When an operator moves one of a balancing machine's two rotor supports, a ratchet turns this part and it climbs along a rack on the bed. The rack has module 3, a 20 degree pressure angle and 30 mm of width, with its pitch line 33 mm below the axis of the 24.95 mm shaft that carries the part; inside the support's base there are 70.2 mm between the bearing walls, and the rack's near edge lies 15 mm from the front wall. The support weighs about 360 kg and slides with friction of 0.15, the hand grips the ratchet 345 mm from the axis and may pull with up to 150 N, dust gets on the teeth, and 120 pieces are needed a year.

The 33 mm pitch radius and module 3 give 22 teeth, enough to be free of undercut. Dragging the support takes 360 x 9.81 x 0.15 = 530 N, or 17.5 N m at this radius, which is 51 N at the ratchet.

If the support jams, 150 N on the ratchet gives 52 N m and 1.6 kN at the teeth. With a form factor of 0.33, the 28 mm wide teeth then see 1,570 / (28 x 3 x 0.33) = 57 N/mm². C45 bears that unhardened, and the pinion only turns slowly by hand. I turn it, hob the teeth and blacken it.

The face is 28 mm wide, 1 mm inside the rack's edge on each side. A 42 mm hub runs on to a length of 54 mm, with an 8 mm cross hole halfway along it, so that the pin doesn't cut into the teeth. The hub ends 0.2 mm before the rear wall, so pushing the ratchet on can't shift the teeth off the rack.

The model, in build123d:

```python
"""Traverse pinion."""

import itertools
import math
from build123d import *

Y = Vector(0, 1, 0)
Z = Vector(0, 0, 1)
CUT = Mode.SUBTRACT
SIDES = (-1, 1)
QUENCH_R = 0.5
MODULE, PRESSURE_ANGLE, BACKLASH = 3, 20, 0.15
HOB_TIP = 0.3
TRAVERSE_D = 25
PINION_TEETH = 22
PINION_FACE = 28
PINION_L = 54
PINION_R = MODULE * PINION_TEETH / 2
PINION_HUB = 42
PINION_PIN = 41
PINION_PIN_D = 8


def facing(at, way, x_dir=None):
    return Plane(origin=at, x_dir=x_dir, z_dir=way).location


def boss(d, places, way, length, mode=Mode.ADD):
    with Locations(*[facing(at, way) for at in places]):
        Cylinder(d / 2, length, align=(Align.CENTER, Align.CENTER, Align.MIN), mode=mode)


def drill(d, places, way, depth):
    boss(d, places, way, depth, CUT)


def cone(first, second, places, way, length, mode=Mode.ADD):
    with Locations(*[facing(at, way) for at in places]):
        Cone(first / 2, second / 2, length, align=(Align.CENTER, Align.CENTER, Align.MIN), mode=mode)


def lead_in(d, places, way, size=1.0):
    cone(d + 2 * size, d, places, way, size, CUT)


def disc(d, z, mode=Mode.ADD):
    boss(d, [(0, 0, min(z))], Z, abs(z[1] - z[0]), mode)


def prism(sketch, way, reach, mode=Mode.ADD):
    extrude(sketch.moved(Location(way * min(reach))), amount=abs(reach[1] - reach[0]), dir=way, mode=mode)


def outline(plane, points, rounded=(), radius=QUENCH_R):
    with BuildSketch(plane) as sketch:
        Polygon(*points, align=None)
        if rounded:
            fillet([sketch.vertices().sort_by_distance(corner)[0] for corner in rounded], radius)
    return sketch.sketch


def turned(start, steps, edge=1.0, root=0):
    """A stepped shaft along Z with chamfered ends and a root radius at its shoulders; each step is (diameter, where it ends), and may add a chamfer for its shoulders."""
    points, z, sizes = [(0, start)], start, [0, *(step[0] for step in steps), 0]
    for before, (d, end, *lead), after in zip(sizes, steps, sizes[2:]):
        first, last = (sum(lead) * (d - other >= 2 * sum(lead)) if other else edge for other in (before, after))
        points += [(d / 2 - first, z), (d / 2, z + first), (d / 2, end - last), (d / 2 - last, end)]
        z = end
    roots = [(min(step[0], following[0]) / 2, step[1]) for step, following in itertools.pairwise(steps) if root]
    revolve(outline(Plane.XZ, list(dict.fromkeys([*points, (0, z)])), roots, root), Axis.Z)


def bore(d, z, edge=1.0):
    """A through bore on the axis, with a lead-in at each end."""
    disc(d, z, CUT)
    lead_in(d, [(0, 0, min(z))], Z, edge)
    lead_in(d, [(0, 0, max(z))], -Z, edge)


def tooth_gaps(teeth, phase, module=MODULE, backlash=BACKLASH):
    """The gaps that a hob leaves in a spur gear with one tooth at the phase angle."""
    tip = HOB_TIP * module
    r, alpha, deep = module * teeth / 2, math.radians(PRESSURE_ANGLE), 1.25 * module - tip
    half = math.pi * module / 4 + backlash / 2
    corner = half - deep * math.tan(alpha) - tip / math.cos(alpha)

    def contact(reach, slope, roll):
        return Vector(r - reach * math.sin(slope), reach * math.cos(slope)).rotate(Axis.Z, math.degrees(roll / r))

    inner, outer = deep / math.sin(alpha) + tip, r * math.sin(alpha) - math.sqrt((r + 1.1 * module) ** 2 - (r * math.cos(alpha)) ** 2)
    root = [contact(deep / math.sin(slope) + tip, slope, corner - deep / math.tan(slope)) for slope in (math.pi / 2, 2 * alpha, alpha)]
    flank = [root[-1], *[contact(reach, alpha, half - reach / math.cos(alpha)) for reach in (0.45 * inner + 0.55 * outer, outer)]]
    with BuildSketch() as gap:
        with BuildLine():
            for s, curve in itertools.product(SIDES, (root, flank)):
                ThreePointArc(*[(at.X, s * at.Y) for at in curve])
            for at in (root[0], flank[-1]):
                Line(at, (at.X, -at.Y))
        make_face()
    with BuildSketch() as gaps:
        with PolarLocations(0, teeth, phase + 180 / teeth):
            add(gap.sketch)
    return gaps.sketch


with BuildPart() as pinion:
    turned(0, [(2 * (PINION_R + MODULE), PINION_FACE, 1), (PINION_HUB, PINION_L)])
    bore(TRAVERSE_D, (0, PINION_L))
    prism(tooth_gaps(PINION_TEETH, 90), Z, (0, PINION_FACE), CUT)
    drill(PINION_PIN_D, [(0, -PINION_HUB / 2, PINION_PIN)], Y, PINION_HUB)

result = pinion.part
```
